A height-adjustable stage is clamped to a slotted aluminium column. This part sits inside one slot and is what the stage's screws pull on.

- Datum: axis of the lower screw, with the stage at its zero height.
- Slot: mouth 8.2 mm wide, lips 3 mm thick. Behind them it is 20.4 mm wide to a depth of 7.8 mm, then narrows to 11.4 mm at 12.3 mm.
- Lower screw at 0: M6 bolt, reaching 7.5 mm past the lips.
- Upper screw at 112 mm: 8 mm shoulder screw with an M6 thread 8 mm long. Its shoulder seats on this part.
- Fixed stops in the slot, faces at -13 and +170 mm, must limit travel to -5 and +50 mm.
- Load: 300 N along the slot at worst, held by friction of 0.15.
- 400 a year. Dry workshop.

One long bar per slot replaces two loose nuts: both screws keep their spacing, and the bar's own ends meet the stops. For -5 and +50 mm of travel those ends must lie 8 mm beyond each screw, which makes the bar 128 mm long.

It is 17 mm wide, so it bears on 4.4 mm of each lip. At 6 mm thick its back lies 9 mm deep, where the slot is still 18 mm wide. Six millimetres gives six turns of M6, and the screw ends still clear the slot's floor.

Friction acts on two faces, so 300 N needs 300 / (2 x 0.15) = 1,000 N in the lower bolt, which is light work for an M6.

The bar is laser cut from S235, its holes drilled and tapped, then tumbled and zinc plated.

The part in FreeCAD (millimetres):

```python
"""Clamp bar."""

import FreeCAD as App
import Part
from FreeCAD import Vector

CLAMP_Z = (38, 150)
CLAMP_BAR_W = 17
CLAMP_BAR_T = 6
CLAMP_BAR_END = 8


def make_clamp_bar():
    """Slides in a slot of the column between two fixed stops; its lower bolt draws it against the slot's lips.

    x runs up the slot, with the lower screw at x = 38; the face at z = 6 bears on the lips.
    """
    length = CLAMP_Z[1] - CLAMP_Z[0] + 2 * CLAMP_BAR_END
    corner = Vector(CLAMP_Z[0] - CLAMP_BAR_END, -CLAMP_BAR_W / 2, 0)
    bar = Part.makeBox(length, CLAMP_BAR_W, CLAMP_BAR_T, corner)
    upright = [e for e in bar.Edges if e.BoundBox.ZLength > CLAMP_BAR_T / 2]
    bar = bar.makeFillet(2, upright)
    holes = [Part.makeCylinder(6 / 2, CLAMP_BAR_T, Vector(z, 0, 0)) for z in CLAMP_Z]  # M6
    return bar.cut(holes)


result = make_clamp_bar().removeSplitter()
Part.show(result)
```
